At one end of a busbar trunking section, this bracket joins the aluminium housing to a joint's side plate, also as an earth path, and holds a moulded end spacer on its foam gasket. From the web's outer face, the housing's end and the bars' mid-height, it fits two M6 studs 11.5 mm inboard, 19.5 mm up and 27.5 mm down, which stand out 12 mm for 1.5 mm washers and nuts with 5.5 mm of thread; the web lies recessed between a lip 66 mm down and a cover 70 mm up; the side plate lies 15 mm outward, its M6 screws 20 mm beyond the end, 55 mm up and 63 mm down; and the spacer's ledge, 0.5 to 5 mm inside the web face, is held 6.4 mm beyond the end. It carries 215 N·m of sagging, indoors with dust and splashes, and 1,200 are needed a year.

Web, side plate and spacer ledge call for three offset faces, which one Z section gives. I extrude it in 6063-T6, saw it to 144 mm, then mill and drill it.

The 5 mm foot leaves 12 - 5 - 1.5 = 5.5 mm of stud, all that the nut can use. It is cut back to 116 mm to lie between lip and cover, while the riser overlaps both and seats on their ends. With the thrust on the upper seat, 71 mm up, the lower stud takes 215,000 × 98.5/(98.5² + 51.5²) = 1.7 kN. Without seats, studs 47 mm apart would take 215/0.047 = 4.6 kN each.

The 4 mm ear has 8.7 mm holes for clinch nuts, since M6 tapped in it would have only four turns. They sit 55 mm up and 63 mm down, where the side plate's screws come.

A claw reaches 4.5 mm inward, 4 mm of it over the ledge. Its 2 mm chamfer draws the spacer onto the gasket as the flange goes on sideways. Powder coat stops short of the foot's contact face and the nuts, for the earth path.

CAD program (FreeCAD, mm):

```python
"""Far neutral flange."""

import math

import FreeCAD as App
import Part
from FreeCAD import Vector

WIDTH = 132
RECESS = 17
WEB_OUT = WIDTH / 2 - RECESS
DIE_R = 0.5  # corners of the extrusions
M6_CLEAR = 7
CLINCH_HOLE = 8.7
FLANGE_H = 144
EAR_X = 64
EAR_T = 4
EAR_OUT = 35
EAR_R = 2
EAR_NUT_Y = 20  # M6, for the joint's side plates
EAR_NUT_PITCH = 110
RISER_T = 5  # its back seats on the ends of covers and lips
SEAT_STOCK = 0.3  # milled off the riser at these seats
RIB_X = 67
RIB_Y = 1
RIB_R = 1.8
RIB_GAP = 64
FOOT_T = 5
FOOT_L = 20
FOOT_H = 116
FOOT_R = 5  # at its root
STUD_Y = 11.5  # set back from the rib, since a clinch stud needs this much web to the end
STUD_PITCH = 55
CLAW_X = WEB_OUT - 4.5  # reaches over the end spacer's ledge
CLAW_T = 3.5
CLAW_LEAD = 2  # draws the spacer onto its gasket
EARTH_NUTS = (-EAR_NUT_PITCH / 2, EAR_NUT_PITCH / 2)
EARTH_STUDS = (-STUD_PITCH / 2, STUD_PITCH / 2)
KEY_DROP = 8
NEUTRAL_NUTS = (EARTH_NUTS[0] - KEY_DROP, EARTH_NUTS[1])
NEUTRAL_STUDS = (EARTH_STUDS[0], EARTH_STUDS[1] - KEY_DROP)
GASKET_SET = 3.4  # as squeezed
LEDGE_T = 3
CLAW_Y = GASKET_SET + LEDGE_T


def round_corners(points, radii):
    """Rounds the corners at the places given by their own radii, and all the others by the die's."""
    arcs = []
    for i, at in enumerate(points):
        radius = radii.get(at, DIE_R)
        corner = Vector(*at)
        back = (Vector(*points[i - 1]) - corner).normalize()
        ahead = (Vector(*points[(i + 1) % len(points)]) - corner).normalize()
        half = back.getAngle(ahead) / 2
        setback = radius / math.tan(half)
        middle = (back + ahead).normalize() * (radius / math.sin(half) - radius)
        arcs.append((corner + back * setback, corner + middle, corner + ahead * setback))
    edges = []
    for i, (start, middle, end) in enumerate(arcs):
        edges.append(Part.LineSegment(arcs[i - 1][2], start).toShape())
        edges.append(Part.Arc(start, middle, end).toShape())
    return Part.Face(Part.Wire(edges))


def flange_blank():
    """A Z section. x = 0 lies on the web, y = 0 at the housing's end, z = 0 at half height."""
    ear, rib, claw = EAR_X - WEB_OUT, RIB_X - WEB_OUT, CLAW_X - WEB_OUT
    points = [
        (0, -FOOT_L),
        (FOOT_T, -FOOT_L),
        (FOOT_T, -SEAT_STOCK),
        (ear, -SEAT_STOCK),
        (ear, RIB_Y),
        (rib, RIB_Y),
        (rib, RISER_T),
        (ear, RISER_T),
        (ear, EAR_OUT),
        (ear - EAR_T, EAR_OUT),
        (ear - EAR_T, RISER_T),
        (FOOT_T, RISER_T),
        (FOOT_T, CLAW_Y + CLAW_T),
        (claw, CLAW_Y + CLAW_T),
        (claw, CLAW_Y + CLAW_LEAD),
        (claw + CLAW_LEAD, CLAW_Y),
        (0, CLAW_Y),
    ]
    section = round_corners(points, {(rib, RIB_Y): RIB_R, (rib, RISER_T): RIB_R})
    section.translate(Vector(0, 0, -FLANGE_H / 2))
    return section.extrude(Vector(0, 0, FLANGE_H))


def edges_at(shape, y, z):
    """The edges along x at this y, and at this z on either side of half height."""
    return [
        e for e in shape.Edges
        if min((e.CenterOfMass - Vector(0, y, side)).Length for side in (-z, z)) < 0.01
    ]


studs = NEUTRAL_STUDS
nuts = NEUTRAL_NUTS

ear, rib = EAR_X - WEB_OUT, RIB_X - WEB_OUT

# The foot is cut back to lie between lip and cover, which leaves the riser's two seats; the ear's corners are rounded
contour = Part.makeBox(2 * rib, FOOT_L, FOOT_H, Vector(-rib, -FOOT_L, -FOOT_H / 2))
contour = contour.fuse(Part.makeBox(2 * rib, EAR_OUT, FLANGE_H, Vector(-rib, 0, -FLANGE_H / 2)))
contour = contour.removeSplitter()
contour = contour.makeFillet(FOOT_R, edges_at(contour, 0, FOOT_H / 2))
contour = contour.makeFillet(EAR_R, edges_at(contour, EAR_OUT, FLANGE_H / 2))
flange = flange_blank().common(contour)

# The rib is cut away beside the studs
cuts = [Part.makeBox(rib - ear, EAR_OUT, RIB_GAP, Vector(ear, 0, -RIB_GAP / 2))]
for z in studs:
    cuts.append(Part.makeCylinder(M6_CLEAR / 2, FOOT_T, Vector(0, -STUD_Y, z), Vector(1, 0, 0)))
for z in nuts:
    cuts.append(Part.makeCylinder(CLINCH_HOLE / 2, EAR_T, Vector(ear - EAR_T, EAR_NUT_Y, z), Vector(1, 0, 0)))
for tool in cuts:
    flange = flange.cut(tool)

result = flange.removeSplitter()
Part.show(result)
```
